Design one pivot pin for three places on a manipulator arm: two link pivots in a fork, and the upper pivot of the balancing cylinder.

- In the fork, two cheeks 15 mm thick stand with their outer faces 180 mm apart. Collars in the cheeks hold the pin.
- Two bearings of 30 mm bore turn on it, centred 63 mm either side of the middle. Each carries up to 16 kN.
- On the cylinder, the clevis and its rings also measure 180 mm over all. The load there is 14.1 kN, shared by two bushes of 30 mm bore.
- At each end a washer 5 mm thick, held by an M10 × 20 screw, must clamp the stack of parts round the pin and not the pin itself.
- The pin goes in from one side, through all the bores.
- 180 a year; slow swinging, indoors.

The fork's bearings set the strength. Each load acts 19.5 mm inside the middle of its cheek, so the pin bends with 16 kN × 19.5 mm = 312 N m. On a 30 mm section of 2.65 cm³ that is 118 MPa. The cylinder's place asks less, so one pin does for all three.

I use 42CrMo4, turned and then ground to 29.98 along its whole length. It slides through 30 mm bores by hand, yet leaves the bearings little room to creep. A plain cylinder has no shoulder and can go in from either side.

It is 179.5 long, half a millimetre shorter than the stack. The end washers therefore bear on the stack before they reach the pin.

Each end has an M10 thread, 22 deep, for the 15 mm of screw that passes the washer. The core holes end about where the bearings are centred, so the middle of the pin stays solid. A 1 mm chamfer leads it in.

CAD program (build123d, mm):

```python
"""Fork pin."""

from build123d import *

PITCH = {4: 0.7, 5: 0.8, 6: 1, 8: 1.25, 10: 1.5, 12: 1.75, 16: 2}
LEAD = 1  # lead-in chamfer
FORK_T = 15
FORK_GAP = 150
PIN_D = 30
PIN_PLAY = 0.02
PIN_THREAD = 22
FORK_OVER = FORK_GAP + 2 * FORK_T
WAYS = {"+X": ((1, 0, 0), (0, 1, 0)), "-X": ((-1, 0, 0), (0, -1, 0)), "+Y": ((0, 1, 0), (-1, 0, 0)),
        "-Y": ((0, -1, 0), (1, 0, 0)), "+Z": ((0, 0, 1), (1, 0, 0)), "-Z": ((0, 0, -1), (1, 0, 0))}


def at(x=0, y=0, z=0, way="+Z"):
    """A place whose z points that way; where the way is level, its y points up."""
    return Location(Plane((x, y, z), x_dir=WAYS[way][1], z_dir=WAYS[way][0]))


DOWN = (Align.CENTER, Align.CENTER, Align.MAX)


def drill(face, points, d, depth):
    """Flat-ended holes into a face, whose z points out of the metal."""
    with Locations(*[face * Pos(*p) for p in points]):
        Cylinder(d / 2, depth, align=DOWN, mode=Mode.SUBTRACT)


def tap(face, points, size, depth):
    """Blind threads, with their core holes three pitches deeper."""
    drill(face, points, size, depth)
    drill(face, points, round(size - PITCH[size] + 0.01, 1), depth + 3 * PITCH[size])


CENTRE = [(0, 0)]


def turned(*corners):
    """A solid of revolution about z from corners (diameter, z), or (diameter, z, chamfer)."""
    with BuildPart() as part:
        with BuildSketch(Plane.XZ) as section:
            Polygon(*[(c[0] / 2, c[1]) for c in corners], align=None)
            for d, z, size in (c for c in corners if len(c) == 3):
                chamfer(section.vertices().sort_by_distance((d / 2, z))[0], size)
        revolve(axis=Axis.Z)
    return part.part


d = PIN_D
over = FORK_OVER
play = PIN_PLAY
short = 0.5

end = (over - short) / 2
with BuildPart() as part:
    add(turned((0, -end), (d - play, -end, LEAD), (d - play, end, LEAD), (0, end)))
    tap(at(z=end), CENTRE, 10, PIN_THREAD)
    tap(at(z=-end, way="-Z"), CENTRE, 10, PIN_THREAD)

result = part.part
```
